The conducting cage of a two-pole, 50 Hz induction motor carries the rotor's current through a stack of steel laminations 65.2 mm across, 90 mm long and with a 26 mm bore, whose slots may be shaped to suit it. The stator round it has 24 slots, its end turns leave a 70 mm opening, and the bearing housings leave 14 mm free beyond each end of the stack. The motor gives 1.5 kW at about 2,830 rpm, for hours at a time in a 40 °C room, and 10,000 a year are built.

At 2,830 rpm the slip is 5.7%, so the cage turns 1,500 × 0.057/0.943 = 90 W into heat. Its resistance sets that speed, and so its sections matter most.

Casting aluminium straight into the stack joins bars and rings without any brazing. A356 fills narrow slots well but conducts only about 40% as well as copper, so the bars are large: 18 of them, about 53 mm² each. They taper inward to leave parallel steel teeth. They stop 0.8 mm below the rotor's surface, and these closed slots keep the melt in.

With 18 bars and two poles, a ring carries 2.9 times a bar's current. Each ring is 12 mm long and about 210 mm² in section, four times a bar. The bars twist by 15°, one stator slot pitch, to smooth the torque.

CAD program (FreeCAD, mm):

```python
"""Rotor cage."""

import math

import FreeCAD as App
import Part
from FreeCAD import Vector

STACK_L = 90
BARS, BAR_IN, BAR_OUT, SKEW, END_RING_L = 18, 19, 31.8, 15, 12


def outline(*corners):
    """Face in XY through (x, y) or (x, y, fillet radius) corners."""
    points = [Vector(c[0], c[1], 0) for c in corners]
    bends = []
    for i, c in enumerate(corners):
        p = points[i]
        if len(c) == 2:
            bends.append((p, p, p))
            continue
        r = c[2]
        back = (points[i - 1] - p).normalize()
        ahead = (points[(i + 1) % len(points)] - p).normalize()
        half = back.getAngle(ahead) / 2
        setback = r / math.tan(half)
        middle = p + (back + ahead).normalize() * (r / math.sin(half) - r)
        bends.append((p + back * setback, middle, p + ahead * setback))

    edges = []
    for i, (start, middle, end) in enumerate(bends):
        if len(corners[i]) == 3:
            edges.append(Part.Arc(start, middle, end).toShape())
        edges.append(Part.makeLine(end, bends[(i + 1) % len(bends)][0]))
    return Part.Face(Part.Wire(edges))


def rotor_bars():
    slot = outline((BAR_IN, -1.15, 1.3), (BAR_OUT, -3.3, 2.5), (BAR_OUT, 3.3, 2.5), (BAR_IN, 1.15, 1.3))  # leaves parallel teeth
    spine = Part.Wire([Part.makeLine(Vector(0, 0, 0), Vector(0, 0, STACK_L))])
    helix = Part.makeHelix(STACK_L * 360 / SKEW, STACK_L, 1)
    sweep = Part.BRepOffsetAPI.MakePipeShell(spine)
    sweep.setAuxiliarySpine(helix, True, 0)
    sweep.add(slot.OuterWire)
    sweep.build()
    sweep.makeSolid()
    bar = sweep.shape()
    return [bar.rotated(Vector(0, 0, 0), Vector(0, 0, 1), k * 360 / BARS) for k in range(BARS)]


def end_rings():
    profile = outline((14, 0), (14.7, -END_RING_L, 1), (32, -END_RING_L, 1), (32, 0))
    profile = profile.rotated(Vector(0, 0, 0), Vector(1, 0, 0), 90)
    ring = profile.revolve(Vector(0, 0, 0), Vector(0, 0, 1), 360)
    return [ring, ring.mirror(Vector(0, 0, STACK_L / 2), Vector(0, 0, 1))]


bottom, top = end_rings()
cage = bottom.multiFuse([top] + rotor_bars())

result = cage
Part.show(result)
```
